This part carries a 0.5 kg pump unit on the outside of the upper arm, for a wearer who has only one good hand.

Measured from the unit's middle, a bar runs along each side of the housing, with its outer face 38.5 mm from the centre. In front of each bar is a slot 97 mm long and 4.5 mm wide, with its centre line 4 mm in front of the unit's middle. Behind the bar is a second slot that opens toward the arm. The way from one slot to the other, along the bar's inner side, is 3 mm wide. Arms are 250 to 360 mm round. The edges will be bound with tape 0.3 mm thick, and hook patches of 28 x 60 mm and 1 mm thickness will be sewn near both ends.

One end is set once for the wearer. The other must close and open with one hand, at any arm size in the range. The part must come off the unit for washing, and it lies on skin or a sleeve. Volume is 20,000 a year.

One flat band does the whole job. Each end goes round a bar and folds back on itself, so the strap needs no buckle and pulls out of the slots for washing. With one end set, the wearer pulls the other back round its bar and presses it down.

The material is nylon webbing, 1.5 mm thick, with loop on both faces, so a hook patch holds wherever it lands. A laser cuts it and melts the edge, which keeps it from fraying before it is bound.

The band is 94 mm wide. With its binding it has 2.4 mm of play in the 97 mm slots, and the width spreads the load over the arm. It is 600 mm long. Even if a 360 mm arm took a full turn, 240 mm would be left for the two ends to fold back. The corners are rounded to 30 mm, so the ends thread easily.

CAD program (FreeCAD, mm):

```python
"""Arm strap, drawn folded as it is worn; it is cut flat.

The origin is the middle of the tip of the tail, the end that the wearer pulls, on its outer face.
It lies 42.9 mm to the side of the unit's middle and 40 mm from it toward the arm. There x runs along the strap, away from the unit, and z out to the side.
"""

import math
import FreeCAD as App
import Part
from FreeCAD import Vector

FIT = 0.1
TAPE_T = 1
BINDING_T = 0.3
UNIT_W = 77
SLOT_W = 4.5
SLOT_Y = -4
STRAP_W, STRAP_T, STRAP_END_R, STRAP_TIP, ARM_Y, ARM_R = 94, 1.5, 30, 38, 112, 34
STRAP_IN, STRAP_JOG_Y, STRAP_JOG = 34.6, 22, (3, 30)


def normal(heading):
    """The way the band's face looks where the band runs at that angle from x toward z."""
    a = math.radians(heading)
    return Vector(-math.sin(a), 0, math.cos(a))


def draped(path, width, thick, corner):
    """A band that starts along x, below z = 0, through straights, and bends as (inner radius, angle), positive toward its face."""
    start = Vector(0, -width / 2, 0)
    at, heading = start, 0
    face, back = [], []
    for step in path:
        n = normal(heading)
        if isinstance(step, tuple):
            radius, angle = step
            face_r = radius if angle > 0 else -(radius + thick)
            centre = at + n * face_r
            middle, n_end = normal(heading + angle / 2), normal(heading + angle)
            for edges, r in ((face, face_r), (back, face_r + thick)):
                edges.append(Part.Arc(centre - n * r, centre - middle * r, centre - n_end * r).toShape())
            at = centre - n_end * face_r
            heading += angle
        else:
            end = at + Vector(n.z, 0, -n.x) * step
            face.append(Part.LineSegment(at, end).toShape())
            back.append(Part.LineSegment(at - n * thick, end - n * thick).toShape())
            at = end
    tip = Part.LineSegment(at, at - normal(heading) * thick).toShape()
    tail = Part.LineSegment(start - Vector(0, 0, thick), start).toShape()
    profile = Part.Wire(face + [tip] + back[::-1] + [tail])
    strip = Part.Face(profile).extrude(Vector(0, width, 0))
    # the short edges through the thickness are the corners of the two ends
    corners = [e for e in strip.Edges if abs(e.Length - thick) < 1e-3]
    return strip.makeFillet(corner, corners)


STRAP_OUT, STRAP_TURN_Y = UNIT_W / 2 + BINDING_T + FIT, SLOT_Y + SLOT_W / 2 + 0.9
STRAP_TURN_R, ARM_CORNER_Y, TAIL_R = (STRAP_OUT - STRAP_IN) / 2, ARM_Y - ARM_R, ARM_R + STRAP_T + TAPE_T
JOG_SHIFT, JOG_ANGLE, JOG_R = STRAP_OUT - STRAP_IN - TAPE_T, math.radians(STRAP_JOG[1]), STRAP_JOG[0] + STRAP_T / 2
JOG_RUN = (JOG_SHIFT - 2 * JOG_R * (1 - math.cos(JOG_ANGLE))) / math.sin(JOG_ANGLE)


def arm_strap_cut():
    """From the tail's tip: round the arm to the far bar, behind it, back round the arm to the near bar, and behind that to the root's hook tape."""
    side, across, (jog_r, jog) = ARM_CORNER_Y - STRAP_TURN_Y, 2 * (STRAP_OUT - ARM_R), STRAP_JOG
    tail = [STRAP_TIP, (TAIL_R, -90), across - STRAP_T - TAPE_T, (TAIL_R, -90), side, (STRAP_TURN_R, -180)]
    arm = [side, (ARM_R, 90), across - 2 * STRAP_TURN_R - STRAP_T, (ARM_R, 90), side, (STRAP_TURN_R, 180)]
    root = [STRAP_JOG_Y - STRAP_TURN_Y, (jog_r, jog), JOG_RUN, (jog_r, -jog), STRAP_TIP]
    return [*tail, *arm, *root], STRAP_W, STRAP_T, STRAP_END_R


cut = arm_strap_cut()

result = draped(*cut)
Part.show(result)
```
